Two light flaps and their springs turn on this pin, which crosses a round duct fitting of 159 ± 0.3 mm outside diameter. Measured from the duct's axis, it is held at flats 79.3 mm out on each side, 5 mm across, each with a 3.1 mm hole through the 0.5 mm wall. The flaps' knuckles have a 3.4 mm bore, and the spring coils close down to 3.5 mm. A duct of 160.0 mm bore must slide over the upper end; the lower end may reach 81 mm. Wind puts about 2 N on the pin, spread along it, and it should bow less than the knuckles' play. It goes in from outside, through the upper hole, and must then stay for good in moist air. Yearly need: 20,000.

Plain 3 mm stainless 304 wire suits the bores and the damp. Under 2 N spread over its span of nearly 160 mm it bows about 0.13 mm, inside the knuckles' 0.2 mm of play; 2 mm wire would bow five times as much.

The wire is straightened, cut and headed. The head is 4.6 mm across, to sit on the 5 mm flat, and only 0.7 mm high with a rounded edge. From its top to the far side of the fitting is 159.5 mm, so the 160.0 mm duct passes.

The other end must be closed after fitting. Riveting would push along a slender wire that buckles near 300 N, so two jaws pinch the tail from the sides instead. It spreads to 4.4 mm, is left about 2 mm thick, and cannot go back through the 3.1 mm hole. It ends at 81 mm.

The model, in CadQuery:

```python
"""Hinge pin. Before it is pinched, the tail is plain wire with a lead-in."""

import cadquery as cq

SPIGOT_D = 159
BEAD_H = 1.5
SEAT_SINK = 0.2
RADIUS = SPIGOT_D / 2
SEAT_Z = RADIUS - SEAT_SINK
AXIS_Z = RADIUS + BEAD_H
PIN_D, PIN_LEAD = 3, 0.5
HEAD_D, HEAD_H, HEAD_FILLET = 4.6, 0.7, 0.4  # low enough for the duct to pass over it
TAIL_W, TAIL_RUN = 4.4, 0.4  # pinched flat after fitting, by two jaws from the sides: no force runs along the pin
TAIL_T = PIN_D**2 / TAIL_W
TAIL_H = AXIS_Z - SEAT_Z  # ends flush with the bead
pinched = True

tail = cq.Workplane("XY", origin=(0, 0, -SEAT_Z - TAIL_H))
if pinched:
    tail = (
        tail.ellipse(TAIL_W / 2, TAIL_T / 2)
        .workplane(offset=TAIL_H - TAIL_RUN)
        .ellipse(TAIL_W / 2, TAIL_T / 2)
        .workplane(offset=TAIL_RUN)
        .circle(PIN_D / 2)
        .loft(ruled=True)
    )
else:
    tail = tail.circle(PIN_D / 2).extrude(TAIL_H).faces("<Z").edges().chamfer(PIN_LEAD)

pin = cq.Workplane("XY").circle(PIN_D / 2).extrude(SEAT_Z, both=True)
head = (
    cq.Workplane("XY", origin=(0, 0, SEAT_Z))
    .circle(HEAD_D / 2)
    .extrude(HEAD_H)
    .faces(">Z")
    .edges()
    .fillet(HEAD_FILLET)
)

result = pin.union(tail).union(head)
```
